You're designing the still ring of a clutch release bearing. Datum is the flat seat it rests on; "ahead" is toward the clutch.

The seat surrounds a 36.6 mm collar with a 1 mm root radius. Its outer edge turns back into a 48.2 mm cup with a 2 mm bend. The ring must be able to shift 1 mm any way on the seat, while a dished spring presses on its front at 46 mm diameter.

Eighteen 6 mm balls run on a 60.4 mm circle, centred 2.2 mm behind the seat, and push back and inward at 35° to the radial plane. Their cage is 59.2 mm inside, and a turning cap lies 7.5 mm behind the seat. Two rubber lips rub on the ring: one from outside at 53.2 mm diameter, level with the seat, one from inside at 53.5 mm, 5.4 mm behind it.

Loads: 2,000 N at 7,000 rpm, 5,300 N standing. 100,000 a year.

Each ball presses with up to 5,300 / (18 × sin 35°) = 513 N, so the track must be hard. The ring is drawn from 1.9 mm strip of 16MnCr5, case hardened to 60 HRC and ground where balls and lips run.

It has a Z-shaped section. A flat flange rests on the seat, a wall passes back outside the cup, and a curved lip carries the balls. The flange's 41 mm bore leaves 1.2 mm to the collar's root radius, and the wall's 50.7 mm inside leaves 1.26 mm round the cup. That covers the 1 mm shift.

The track's radius is 3.1 mm for a 3 mm ball radius. The lip stops at 58.2 mm diameter, 0.5 mm inside the cage. Two narrow lands, ground 0.15 mm into the bends, give the rubber lips a smooth conical face.

The part in FreeCAD (millimetres):

```python
"""Inner ring; z = 0 is the bearing's thrust face, 5.7 mm ahead of the seat, and +Z points ahead."""

from math import cos, radians, sin

import FreeCAD as App
import Part
from FreeCAD import Vector

GRIND = 0.1  # grinding stock
RING_R = 35
RING_H = 14
RING_T = 1.9
BALL_D = 6
CONTACT = 35
TRACK_R = 3.1
BEND_R = TRACK_R - GRIND
OUTER_TRACK = Vector(RING_R - RING_T - BEND_R, 0, -8)  # centre of the outer track's arc
SHIFT = Vector(cos(radians(CONTACT)), 0, sin(radians(CONTACT))) * (TRACK_R - BALL_D / 2)
INNER_TRACK = OUTER_TRACK + SHIFT * 2
INNER_BORE_R, INNER_TOP, INNER_BEND, INNER_LIP_R = 20.5, -3.8, 3.9, 29.1
LAND_DEPTH, FRONT_ANGLE, REAR_ANGLE = 0.15, 30, 222  # ground lands for the bearing's lips


def polar(centre, r, angle):
    """The corner (r, z) at this distance and angle from a centre in the half section."""
    return centre + Vector(cos(radians(angle)), 0, sin(radians(angle))) * r


def revolved(edges):
    """The solid of a closed half section turned about Z."""
    return Part.Face(Part.Wire(edges)).revolve(Vector(0, 0, 0), Vector(0, 0, 1), 360)


WALL_R, LIP_Z = INNER_TRACK.x - BEND_R, INNER_TRACK.z - BEND_R
INNER_SHOULDER = Vector(WALL_R - INNER_BEND, 0, INNER_TOP - INNER_BEND)  # centre of that bend
FRONT_LAND = [polar(INNER_SHOULDER, (INNER_BEND - LAND_DEPTH) / cos(radians(a)), FRONT_ANGLE + a) for a in (-17, 17)]
REAR_LAND = [polar(INNER_TRACK, (BEND_R + RING_T - LAND_DEPTH) / cos(radians(a)), REAR_ANGLE + a) for a in (15, -15)]

p1 = Vector(INNER_BORE_R, 0, INNER_TOP)
p2 = Vector(INNER_SHOULDER.x, 0, INNER_TOP)
p3 = Vector(WALL_R, 0, INNER_SHOULDER.z)
p4 = Vector(WALL_R, 0, INNER_TRACK.z)
p5 = Vector(INNER_TRACK.x, 0, LIP_Z)
p6 = Vector(INNER_TRACK.x, 0, LIP_Z - RING_T)
p7 = Vector(WALL_R - RING_T, 0, INNER_TRACK.z)
p8 = Vector(WALL_R - RING_T, 0, INNER_SHOULDER.z)
p9 = Vector(INNER_SHOULDER.x, 0, INNER_TOP - RING_T)
p10 = Vector(INNER_BORE_R, 0, INNER_TOP - RING_T)
ring = revolved([
    Part.makeLine(p1, p2),
    Part.Arc(p2, polar(INNER_SHOULDER, INNER_BEND, 45), p3).toShape(),
    Part.makeLine(p3, p4),
    Part.Arc(p4, polar(INNER_TRACK, BEND_R, 225), p5).toShape(),
    Part.makeLine(p5, p6),
    Part.Arc(p6, polar(INNER_TRACK, BEND_R + RING_T, 225), p7).toShape(),
    Part.makeLine(p7, p8),
    Part.Arc(p8, polar(INNER_SHOULDER, INNER_BEND - RING_T, 45), p9).toShape(),
    Part.makeLine(p9, p10),
    Part.makeLine(p10, p1),
])
ring = ring.common(Part.makeCylinder(INNER_LIP_R, 2 * RING_H, Vector(0, 0, -RING_H)))

# ground track
t1 = Vector(INNER_TRACK.x - TRACK_R, 0, INNER_TRACK.z + RING_H)
t2 = Vector(INNER_TRACK.x - TRACK_R, 0, INNER_TRACK.z)
t3 = Vector(INNER_TRACK.x, 0, INNER_TRACK.z - TRACK_R)
t4 = Vector(INNER_TRACK.x, 0, INNER_TRACK.z + RING_H)
track = revolved([
    Part.makeLine(t1, t2),
    Part.Arc(t2, polar(INNER_TRACK, TRACK_R, 225), t3).toShape(),
    Part.makeLine(t3, t4),
    Part.makeLine(t4, t1),
])
ring = ring.cut(track)

for land, angle in ((FRONT_LAND, FRONT_ANGLE), (REAR_LAND, REAR_ANGLE)):
    corners = [*land, *[polar(corner, 1, angle) for corner in land[::-1]]]
    ring = ring.cut(revolved(Part.makePolygon([*corners, corners[0]]).Edges))

result = ring.removeSplitter()
Part.show(result)
```
